Each driven wheel of our floor robot needs a centre that joins its tyre to the axle. Datum: the axle's axis and the tyre's mid-plane.

The axle's end is 2.00 mm steel, knurled to grip the hub that is pressed on it. It has a shoulder 2.3 mm inboard of the mid-plane and ends 2.3 mm outboard. A fixed wall stands 2.5 mm inboard. The tyre is a plain rubber ring, 4 wide, with a bore of 10.56 and an outside diameter of 20. It must neither creep round nor walk off sideways while the wheel scrubs over the floor.

A person leaning on the robot can put 80 N on one wheel, and the drive can give 65 N mm. Hard floors, dust, some damp. Two per robot make 600,000 a year.

The tyre decides the rim: 11 mm across stretches its bore by 4%, enough to grip all round. A ridge in the middle of the rim, 0.3 high, bites into the rubber and stops it from walking off. The rim is 4 wide, like the tyre.

The boss is 4.6 long, so it fills the axle's end from the shoulder outward and stays 0.2 clear of the fixed wall. Its 1.98 bore is pressed on with 0.02 of interference.

Between boss and rim I leave a web of 1.4 mm in the mid-plane, with a pocket on each side. Walls are then 1.1 to 1.4 mm and shrink evenly, which a solid disc wouldn't. Where the web meets the boss, 80 N over 1.4 x 4.6 mm is 12 MPa, well within ABS.

The mould's two halves part in the web, and it needs no slides.

CAD program (FreeCAD, mm):

```python
"""Wheel hub."""

import FreeCAD as App
import Part
from FreeCAD import Vector

RIB = 1.2
LEAD = 0.3
SIDES = (-1, 1)
SHAFT = 2
HUB_D = 4.4
GRIP = 0.02  # interference of a hub on a knurl
PRESS_BORE = SHAFT - GRIP
TYRE_W = 4
RIM_D = 11
WHEEL_BOSS_L = 4.6


def turned(profile):
    """Revolves a profile of (radius, z) about the z axis."""
    points = [Vector(r, 0, z) for r, z in profile]
    face = Part.Face(Part.makePolygon(points + points[:1]))
    return face.revolve(Vector(0, 0, 0), Vector(0, 0, 1), 360)


def hole(d, mouth, end, lead):
    """A round hole, d across, with a lead-in at its mouth."""
    return turned([(0, mouth), (d / 2 + lead, mouth), (d / 2, mouth + lead), (d / 2, end), (0, end)])


half, inner, outer = TYRE_W / 2, HUB_D / 2, RIM_D / 2 - RIB
hub = turned([
    (0, -half),
    (RIM_D / 2 - LEAD, -half),
    (RIM_D / 2, -half + LEAD),
    # a ring that bites into the tyre
    (RIM_D / 2, -0.7),
    (RIM_D / 2 + LEAD, 0),
    (RIM_D / 2, 0.7),
    (RIM_D / 2, half - LEAD),
    (RIM_D / 2 - LEAD, half),
    (0, half),
])
for s in SIDES:
    hub = hub.cut(turned([(inner, s * half), (inner + 0.1, s * 0.7), (outer - 0.1, s * 0.7), (outer, s * half)]))
boss = Part.makeCylinder(inner - 0.1, WHEEL_BOSS_L, Vector(0, 0, -WHEEL_BOSS_L / 2))
hub = hub.fuse(boss).removeSplitter()
hub = hub.cut(hole(PRESS_BORE, -WHEEL_BOSS_L / 2, WHEEL_BOSS_L / 2, lead=0.2))

result = hub
Part.show(result)
```
